Braking torque of 21 N m passes through this part from a friction disc to a motor's shaft. The shaft is 29.97 mm in diameter, with a shoulder as datum, a circlip groove that starts 20 mm behind it, and a key 8 wide and 18 long that stands 3 mm proud, centred at 10. The disc lies from 15.2 to 21.2, slides by 0.3 mm, and has an internal form for 26 teeth of module 2 and 20°, with spaces 0.2 mm wider than nominal and 49 mm across its own tips; a fixed plate with a 64 mm bore lies from 10.7 to 15.2. Make 3,000 a year.

The hub fills the 20 mm between shoulder and circlip, so it can barely move along the shaft. C45 bar is turned, hobbed and broached.

Only the rear 9 mm carries teeth, from 11 to 20; they reach 4.8 mm into the disc. The front is a plain boss of 42 mm. That is below the teeth's 47 mm root, so the hob runs out freely. The teeth are 56 mm over the tips, 4 mm inside the plate's bore, and 0.1 mm thin so that the disc slides. A 1 mm chamfer at the rear leads it on.

The keyway is 3.3 mm deep, which leaves 0.3 mm over the key and 2.3 mm of wall at its corners in the boss. The torque presses on the key's straight 10 mm with 1,400 N / (10 x 3) = 47 MPa, which C45 takes.

CAD program (FreeCAD, mm):

```python
"""Brake hub."""

import math
import FreeCAD as App
import Part
from FreeCAD import Vector

LEAD_IN = 0.5
HUB_AT = 109.5
HUB_BORE = 30
HUB_KEY = (8, 7, 18, 4, HUB_BORE, HUB_AT + 10)
KEY_DEPTH_IN_HUB = 3.3
HUB_L, HUB_BOSS_D, HUB_TEETH_L, HUB_MODULE, HUB_TEETH, HUB_BACKLASH = 20, 42, 9, 2, 26, 0.1


def turned(point, degrees):
    c, s = math.cos(math.radians(degrees)), math.sin(math.radians(degrees))
    return Vector(point[0] * c - point[1] * s, point[0] * s + point[1] * c, 0)


def section(*corners):
    """Half of a round body, for revolving: corners are (radius, z)."""
    points = [Vector(r, 0, z) for r, z in corners]
    return Part.Face(Part.makePolygon(points + points[:1]))


def keyway(key, length):
    """The keyway in a hub, toward +y."""
    return Part.makeBox(key[0], key[4] / 2 + KEY_DEPTH_IN_HUB, length, Vector(-key[0] / 2, 0, 0))


def bush_corners(bore, outside, length, edge=LEAD_IN):
    """The section of a plain ring with all four edges broken."""
    a, b = bore / 2, outside / 2
    return [(a, edge), (a + edge, 0), (b - edge, 0), (b, edge), (b, length - edge), (b - edge, length), (a + edge, length), (a, length - edge)]


def spline_teeth(thinner, root, tip):
    """The outline of the hub's involute teeth, between two radii, with a gap on +x."""
    pitch = HUB_MODULE * HUB_TEETH / 2
    base = pitch * math.cos(math.radians(20))

    def flank(r, side, k):
        pressure = math.acos(min(base / r, 1))
        half = (math.pi * HUB_MODULE / 2 - thinner) / (2 * pitch) + math.tan(math.radians(20)) - math.radians(20) - math.tan(pressure) + pressure
        return turned((r, 0), 360 * (k + 0.5) / HUB_TEETH + side * math.degrees(half))

    start = max(root, base)
    middle = (start + tip) / 2
    edges = []
    for k in range(HUB_TEETH):
        for arc in (
            [flank(r, -1, k) for r in (start, middle, tip)],
            [flank(tip, -1, k), turned((tip, 0), 360 * (k + 0.5) / HUB_TEETH), flank(tip, 1, k)],
            [flank(r, 1, k) for r in (tip, middle, start)],
            [flank(start, 1, k), turned((root - 0.02, 0), 360 * (k + 1) / HUB_TEETH), flank(start, -1, k + 1)],
        ):
            edges.append(Part.Arc(*arc).toShape())
    return Part.Face(Part.Wire(edges))


HUB_TIP_R, HUB_ROOT_R = HUB_MODULE * (HUB_TEETH / 2 + 1), HUB_MODULE * (HUB_TEETH / 2 - 1.25)
HUB_BLANK = [*bush_corners(HUB_BORE, HUB_BOSS_D, HUB_L)[:4], (HUB_BOSS_D / 2, HUB_L - HUB_TEETH_L), (HUB_TIP_R, HUB_L - HUB_TEETH_L),
             (HUB_TIP_R, HUB_L - 1), (HUB_TIP_R - 1, HUB_L), *bush_corners(HUB_BORE, HUB_BOSS_D, HUB_L)[6:]]

hub = section(*HUB_BLANK).revolve(Vector(0, 0, 0), Vector(0, 0, 1), 360)
hub = hub.common(spline_teeth(HUB_BACKLASH, HUB_ROOT_R, HUB_TIP_R + 0.1).extrude(Vector(0, 0, HUB_L)))
hub = hub.cut(keyway(HUB_KEY, HUB_L))

result = hub
Part.show(result)
```
